A battery slides by hand onto a metal tail and must meet its plug in line. This part guides it along the middle. Datum: the battery's front face when home, y rearward, heights from the tail's top.

- Tail: 1.9 mm sheet that ends at y 112, with 4.2 mm holes on the middle line at y 16 and 96.
- Battery: lies flat on the tail and enters from the rear. A groove along its underside is 6.5 mm wide at the tail and 3.8 mm high, with a flared mouth.
- The plug can float 0.4 mm sideways.
- Side push from a careless hand: about 30 N.
- Nothing may stand out below the tail.
- Rain and grit; 2,000 a year.

The groove sets the section: 6 mm wide and 3.5 mm high leaves about 0.25 mm on each side at the foot. The pegs' 0.1 mm of play in their holes can add to that: 0.35 mm, still less than the plug's 0.4 mm of float.

The rail runs from y 0.5 to 110, nearly the tail's whole length, so it catches the battery as soon as this lies on the sheet. Over the last 10 mm it narrows to a tip of 1.6 mm that finds the flared mouth.

I mould it in ASA, which slides on the plastic case without scratching it and doesn't corrode in the wet. The sides have 0.6° of draft.

Two 4 mm pegs underneath drop into the tail's holes and set the line; they are 1.9 mm long and end flush with the sheet. Adhesive along the foot holds the rail down and takes the side push: 30 N on some 600 mm² is 0.05 N/mm². The pegs would catch the rail if the bond let go. No screw head gets in the battery's way.

The part in CadQuery (millimetres):

```python
"""Battery rail. The battery's front face when home is at y 144 here; z 0 is the tail's top."""

import cadquery as cq


def whole(half):
    """A symmetric outline from its right half."""
    return [*half, *((-x, y) for x, y in reversed(half))]


DECK_T = 1.9
RIB_DRAFT = 0.6
PEG_D = 4
LEAD_IN = 0.4
CASE_Y = (144, 214.4)
RAIL = (3, 3.5)
RAIL_END = 254
RAIL_PEGS = [(0, 160), (0, 240)]


def pegs(points, length):
    """Locating pegs with a lead-in."""
    return (
        cq.Workplane("XY")
        .pushPoints(points)
        .circle(PEG_D / 2)
        .extrude(-length)
        .faces("<Z")
        .edges()
        .chamfer(LEAD_IN)
    )


rail = (
    cq.Workplane("XY")
    .polyline(whole([(RAIL[0], CASE_Y[0] + 0.5), (RAIL[0], RAIL_END - 10), (0.8, RAIL_END)]))
    .close()
    .extrude(RAIL[1], taper=RIB_DRAFT)
)

result = rail.union(pegs(RAIL_PEGS, DECK_T))
```
